This side plate closes a cord winch behind a square tube and lies against the tube's side. Coordinates are (rearward, up) in mm from the tube's axis at the drum shafts.

- Four bearings, 28.575 mm, 7.94 wide, flanges inside: (0, 71.5), (0, −71.5), (16.85, −34.67), (−24.07, 101.07). Up to 400 N each.
- M5 threads in the tube: (−111, ±41.3), (−34.8, ±41.3).
- Rods tapped M5: (44, ±52.4), (−5.3, −20.6), (42.7, −98.4), (63.1, −28), (−57.1, −90.4), (−44.5, −90.4), (−72.9, −85.7).
- A motor plate stands inside on three 8 mm tubular standoffs: (−81.7, 114.2), (−64.3, 66.4), (−2, 108). It holds the fourth shaft's other bearing, so both must line up. The first two standoffs take the motor's 10-32 screws, with button heads on washers outside; the third takes a countersunk M5.
- Access to the motor's shaft screw: (−73, 90.3). The shaft's 11 mm spacer reaches 3.3 mm into the plate there, and turns.
- Opening for leads, 18 × 8 mm, about (−41, 62). They run down outside, 6.8 mm from the tube.
- Lightweight; two a year.

Alignment comes first. The four bearing seats are bored right through 6.35 mm plate. Three seats for the standoffs, 8 mm across and 2.5 mm deep, are sunk in the inner face. The standoffs then locate the motor plate by their ends, and the fourth shaft's two bearings line up without relying on screw clearance.

The plate's thickness and the bearing's 1.59 mm flange add up to the bearing's width, so no bearing stands out. Screws into tube and rods are countersunk for the same reason: the leads pass half a millimetre outside.

The outline is a band drawn round the outermost bosses. Inside it I keep a rim and ribs 4.76 mm wide that join the loaded points, and mill away the rest. Bearing bosses have 4.4 mm of wall. One of the open pockets lets the leads through, and a 13 mm hole reaches the motor's shaft screw and leaves 1 mm round the turning spacer.

The 6061 plate is countersunk from outside, then turned over and screwed down through those same holes for the remaining cuts. Only the hole at (−2, 108) stays free, as a standoff's seat is still to be sunk there.

The model, in FreeCAD:

```python
"""Far plate. x is rearward and y up, as in the brief; z runs inward from the outer face."""

import FreeCAD as App
import Part
from FreeCAD import Vector
from math import acos, asin, atan2, cos, degrees, dist, radians, sin

CLEAR = {2.5: 2.7, 3: 3.4, 4: 4.5, 5: 5.5}
SUNK_HEAD = {3: 6.72, 4: 8.96, 5: 11.2}
BAY = 38.1  # pitch of the tube's holes
OUTER_TRUSS = dict(first=15.875, bays=18, node=25.4, band=22.225, radius=4.8)
HOLE_ROW = 41.275
HOLES = [OUTER_TRUSS["first"] + k * BAY for k in range(OUTER_TRUSS["bays"] + 1)]
PLATE_HOLES = HOLES[16::2]
CORNER = 6.35  # from the rail's top edge down to its rod
DRUM_X, DRUM_Z = 736.5, 71.5
PLATE_T = 6.35
RIB = 4.76
WEB_R = 2.5
SCREW_BOSS, BEARING_BOSS = 6.6, 18.7
BEARING_D = 28.575
BEARING_SEAT = BEARING_D - 0.025
MODULE, PINION_TEETH, DRUM_GEAR_TEETH = 1.25, 15, 46
REVERSE_MODULE = 1.5
REVERSE_TEETH = 27
DRUM_BELT_SPAN = 107.5  # 295 mm belt
STANDOFF_SEAT = 8
STANDOFF_SINK = 2.5
MOTOR = (-73, 90.3)
MOTOR_CIRCLE = 50.8
MOTOR_TURN = 110
SHAFT_RING = (6.5, 11)
LAY_SPAN = 50.1  # 180 mm belt
KEY_EDGE = 0.3
RAIL_H = 38.1
RAIL_Z = -98.4
RAIL_ROD_Z = RAIL_Z + RAIL_H / 2 - CORNER
CHAIN_R = 28
UP, DOWN = Vector(0, 0, 1), Vector(0, 0, -1)


def polar(r, angle, about=(0, 0)):
    return about[0] + r * cos(radians(angle)), about[1] + r * sin(radians(angle))


def heading(a, b):
    return degrees(atan2(b[1] - a[1], b[0] - a[0]))


def apex(a, from_a, b, from_b):
    """The point at these distances from a and b, on the left of the line from a to b."""
    span = dist(a, b)
    return polar(from_a, heading(a, b) + degrees(acos((from_a**2 + span**2 - from_b**2) / (2 * from_a * span))), a)


def tangent(a, b):
    """Where a line leaves wheel a and meets wheel b. A wheel is (x, y, r); r is negative if it is passed clockwise."""
    normal = heading(a, b) - 90 + degrees(asin((a[2] - b[2]) / dist(a[:2], b[:2])))
    return polar(a[2], normal, a), polar(b[2], normal, b)


UPPER, LOWER = (0, DRUM_Z), (0, -DRUM_Z)
IDLER = apex(UPPER, DRUM_BELT_SPAN, LOWER, REVERSE_MODULE * REVERSE_TEETH)
LAY = apex(MOTOR, LAY_SPAN, UPPER, MODULE * (PINION_TEETH + DRUM_GEAR_TEETH) / 2)
MOTOR_SCREWS = [polar(MOTOR_CIRCLE / 2, MOTOR_TURN + turn, MOTOR) for turn in (0, 180)]
MOTOR_BOLT = (-2, 108)
STANDOFFS = [*MOTOR_SCREWS, MOTOR_BOLT]
TUBE_SCREWS = [(x - DRUM_X, z) for z in (HOLE_ROW, -HOLE_ROW) for x in PLATE_HOLES]
RETURN_RODS = [(44, 52.4), (44, -52.4)]
CROSS_ROD = (-5.3, -20.6)
CHAIN_RODS = [(42.7, RAIL_Z), (63.1, -CHAIN_R)]
ANCHOR_RODS = [(-57.1, -90.4), (-44.5, -90.4)]
RAIL_ROD = (HOLES[17] - DRUM_X, RAIL_ROD_Z)
ROD_SCREWS = [*RETURN_RODS, CROSS_ROD, *CHAIN_RODS, *ANCHOR_RODS]


def band_face(wheels):
    """The face inside a band drawn tight round the wheels, counter-clockwise."""
    runs = [tangent(a, b) for a, b in zip(wheels, wheels[1:] + wheels[:1])]
    edges = []
    for wheel, (_, arrive), (leave, onward) in zip(wheels, runs[-1:] + runs[:-1], runs):
        way = 1 if wheel[2] > 0 else -1
        wrap = way * (heading(wheel, leave) - heading(wheel, arrive)) % 360
        middle = polar(abs(wheel[2]), heading(wheel, arrive) + way * wrap / 2, wheel)
        edges.append(Part.Arc(Vector(*arrive, 0), Vector(*middle, 0), Vector(*leave, 0)).toShape())
        edges.append(Part.LineSegment(Vector(*leave, 0), Vector(*onward, 0)).toShape())
    return Part.Face(Part.Wire(edges))


def eased_hole(at, z, way, d, mouth, depth):
    """A hole with a 90 degree countersink, cut from height z along way."""
    start = Vector(*at, z)
    hole = Part.makeCylinder(d / 2, depth, start, way)
    return hole.fuse(Part.makeCone(mouth / 2, d / 2, (mouth - d) / 2, start, way))


def webbed(outline, ribs, bosses):
    """The pockets that leave a rim, these ribs and these bosses in a plate."""
    cores = outline.makeOffset2D(-RIB - WEB_R).extrude(Vector(0, 0, PLATE_T))
    for x, y, r in bosses:
        cores = cores.cut(Part.makeCylinder(r + WEB_R, 3 * PLATE_T, Vector(x, y, -PLATE_T)))
    width = RIB + 2 * WEB_R
    for a, b in ribs:
        bar = Part.makeBox(dist(a, b), width, 3 * PLATE_T, Vector(0, -width / 2, -PLATE_T))
        bar.rotate(Vector(0, 0, 0), UP, heading(a, b))
        bar.translate(Vector(*a, 0))
        cores = cores.cut(bar)
    pockets = []
    for core in cores.removeSplitter().Solids:
        floor = min(core.Faces, key=lambda face: face.CenterOfMass.z)
        if floor.Area > 4:
            pocket = Part.Face(floor.OuterWire).makeOffset2D(WEB_R)
            pockets.append(pocket.extrude(Vector(0, 0, PLATE_T)))
    return pockets


def screw_boss(at):
    return (*at, SCREW_BOSS)


def bearing_boss(at):
    return (*at, BEARING_BOSS)


def lower_rim():
    return [screw_boss(at) for at in (TUBE_SCREWS[0], TUBE_SCREWS[2], RAIL_ROD, ANCHOR_RODS[0], *CHAIN_RODS, RETURN_RODS[0])]


def shared_ribs():
    a, b, c, d = TUBE_SCREWS
    foot = (LOWER[0] - 1.5, CHAIN_RODS[0][1] + 1)
    return [(a, b), (c, d), (b, d), (a, d), (c, b), (b, UPPER), (b, IDLER), (UPPER, IDLER), (RETURN_RODS[0], IDLER), (d, CROSS_ROD), (CROSS_ROD, IDLER), (d, LOWER), (d, ANCHOR_RODS[1]), (ANCHOR_RODS[1], LOWER),
            (LOWER, foot), (LOWER, IDLER), (IDLER, CHAIN_RODS[1]), (IDLER, RETURN_RODS[1]), (RETURN_RODS[1], CHAIN_RODS[1]), (RETURN_RODS[1], CHAIN_RODS[0])]


def shared_bosses():
    return [*map(screw_boss, [*TUBE_SCREWS, *ROD_SCREWS, RAIL_ROD]), *map(bearing_boss, (UPPER, IDLER, LOWER))]


def bearing_seat(at):
    return eased_hole(at, PLATE_T, DOWN, BEARING_SEAT, BEARING_SEAT + 0.8, PLATE_T)


def sunk_hole(at, thread):
    return eased_hole(at, 0, UP, CLEAR[thread], SUNK_HEAD[thread], PLATE_T)


def standoff_seat(at):
    return eased_hole(at, PLATE_T, DOWN, STANDOFF_SEAT, STANDOFF_SEAT + 2 * KEY_EDGE, STANDOFF_SINK)


FAR_SEATS = [UPPER, IDLER, LOWER, LAY]
FAR_SCREWS = [*TUBE_SCREWS, *ROD_SCREWS, RAIL_ROD, MOTOR_BOLT]


def far_outline():
    return band_face([*lower_rim(), screw_boss(MOTOR_BOLT), bearing_boss(LAY), screw_boss(MOTOR_SCREWS[0]), (*MOTOR, MOTOR_CIRCLE / 2 + SCREW_BOSS - 0.2)])


def far_pockets():
    top, low = MOTOR_SCREWS
    ribs = [(top, low), (low, TUBE_SCREWS[0]), (low, LAY), (low, TUBE_SCREWS[1]), (LAY, UPPER)]
    return webbed(far_outline(), shared_ribs() + ribs, [*shared_bosses(), *map(screw_boss, (top, low, MOTOR_BOLT)), bearing_boss(LAY), (*MOTOR, SHAFT_RING[1])])


plate = far_outline().extrude(Vector(0, 0, PLATE_T))
plate = plate.cut(far_pockets())

holes = [bearing_seat(at) for at in FAR_SEATS]
holes += [sunk_hole(at, 5) for at in FAR_SCREWS]
holes.append(Part.makeCylinder(SHAFT_RING[0], PLATE_T, Vector(*MOTOR, 0)))
holes += [Part.makeCylinder(CLEAR[5] / 2, PLATE_T, Vector(*at, 0)) for at in MOTOR_SCREWS]
for hole in holes:
    plate = plate.cut(hole)
for at in STANDOFFS:
    plate = plate.cut(standoff_seat(at))

result = plate.removeSplitter()
Part.show(result)
```
